A seal-pressing tool pulls itself together with a nut on a fixed central stud; 500 studs are needed a year. The stud stands in a steel disc and must neither turn nor pull out. Heights are measured from the mouth of the disc's pocket, along the stud.

- Disc: pocket 26 mm across and 5 mm deep, then a 17 mm bore up to the disc's back at 22 mm. The bore's pocket end has a 1 mm chamfer. Nothing may stand out of the pocket's mouth, or beyond the bore's width at the back.
- Sliding over the stud: a cup with a 16.5 mm hole and a bearing with a 16.1 mm bore.
- Nut: 5/8-11 UNC, 13.9 mm high. It works from 47.6 mm, at the end of the stroke, and needs its full thread up to 30 mm further out.
- Pull away from the pocket: 20 kN, in misuse 44 kN with 62.5 N m.
- Greased, in an oily workshop.

The pull always runs away from the pocket, so a head is the simplest anchor: 25 mm across and 5 mm high, flush with the pocket's mouth. At 44 kN its shear stress is 44,000 / (π x 17 x 5) = 165 MPa. The 0.8 mm fillet under it fits inside the bore's chamfer.

A 17.05 mm straight knurl, pressed into the 17 mm bore, takes the torque over 15 mm. It tapers to the shank level with the disc's back.

The shank is 15.875 mm, the thread's outside diameter, and passes the bearing. At 100 mm long, with a 1.6 mm tip chamfer, it gives the nut its full thread up to 36.9 mm out. The thread covers the last 58 mm and so starts 5.6 mm before the nut's end position.

In misuse the thread carries 301 MPa in tension. Hardened and tempered 42CrMo4 bar holds that with torsion added. The stud is turned from 25 mm bar in one chucking and blackened, with no later hardening to distort the thread.

The part in OpenSCAD (millimetres):

```openscad
// Forcing stud.

$fn = 96;

INCH = 25.4;
EDGE = 0.5;  // broken edges
PILOT_T = 28;
RECESS_DEPTH = 6;
SEAT_D = 17;  // bored for the stud's knurl
STUD_D = 5 / 8 * INCH;
STUD_L = 100;
STUD_CHAMFER = 1.6;
STUD_HEAD_D = 25;  // takes the pull and sets the stud's depth
STUD_HEAD_H = 5;
STUD_HEAD_R = 0.8;
KNURL_D = SEAT_D + 0.05;  // a straight knurl, which takes the nut's torque
KNURL_END = PILOT_T - RECESS_DEPTH;  // level with the disc's back
KNURL_LEAD = 1;

module stud() {
    head = STUD_HEAD_D / 2;
    knurl = KNURL_D / 2;
    shank = STUD_D / 2;

    rotate_extrude()
        polygon([
            [0, 0],
            [head - EDGE, 0],
            [head, EDGE],
            [head, STUD_HEAD_H - EDGE],
            [head - EDGE, STUD_HEAD_H],
            // fillet under the head
            for (a = [270 : -360 / $fn : 180])
                [knurl + STUD_HEAD_R * (1 + cos(a)),
                 STUD_HEAD_H + STUD_HEAD_R * (1 + sin(a))],
            [knurl, KNURL_END - KNURL_LEAD],
            [shank, KNURL_END],
            [shank, STUD_L - STUD_CHAMFER],
            [shank - STUD_CHAMFER, STUD_L],
            [0, STUD_L]
        ]);
}

stud();
```
